This piece carries the wet bench's spill tray out under an operator station. It lies flat on the floor and has to hold whatever drips or leaks there: caustic and dilute acids.

Take the main tray's edge as datum. That tray is 10 mm polypropylene and the new piece must join it leak-tight. A rim of 10 mm polypropylene strip, 40 mm high, stands on your piece. Its two side runs have their outer faces 1,399 mm apart, and its front run has its outer face 880 mm out from the datum. The rim must also be sealed to the piece. Four levelling feet with 48 mm discs stand inside, up to 1.5 kN each, and at one end a 50 kg temperature control unit on castors. Twelve a year.

The floor carries the weight, so this sheet only has to resist the chemicals, seal, and not be crushed. A foot puts 1,500 N on 1,810 mm², which is 0.8 MPa and harmless to polypropylene. The same material as the main tray and rim means every seam can be welded.

I make it 10 mm thick, so the butt weld to the main tray has equal edges and no step. The outline is 1,419 by 890 mm. That leaves a 10 mm ledge outside the rim on three sides, room for a weld bead along its outer foot. The fourth side meets the main tray.

There are no holes, because each one would be a leak. A plain rectangle is routed from sheet in one cut, and the same piece fits both ends of the line.

CAD program (FreeCAD, mm):

```python
"""Station tray."""

import FreeCAD as App
import Part
from FreeCAD import Vector

MID = -995  # x of the line of baths and stations
TRAY_T = 10
TRAY_OUT = 22
STATION_HALF = 485
TOE_Y = -890
SHELF_X = -1885

x1 = MID + STATION_HALF - SHELF_X + 2 * TRAY_OUT
y1 = -TOE_Y
t = TRAY_T

panel = Part.makeBox(x1, y1, t)

result = panel
Part.show(result)
```
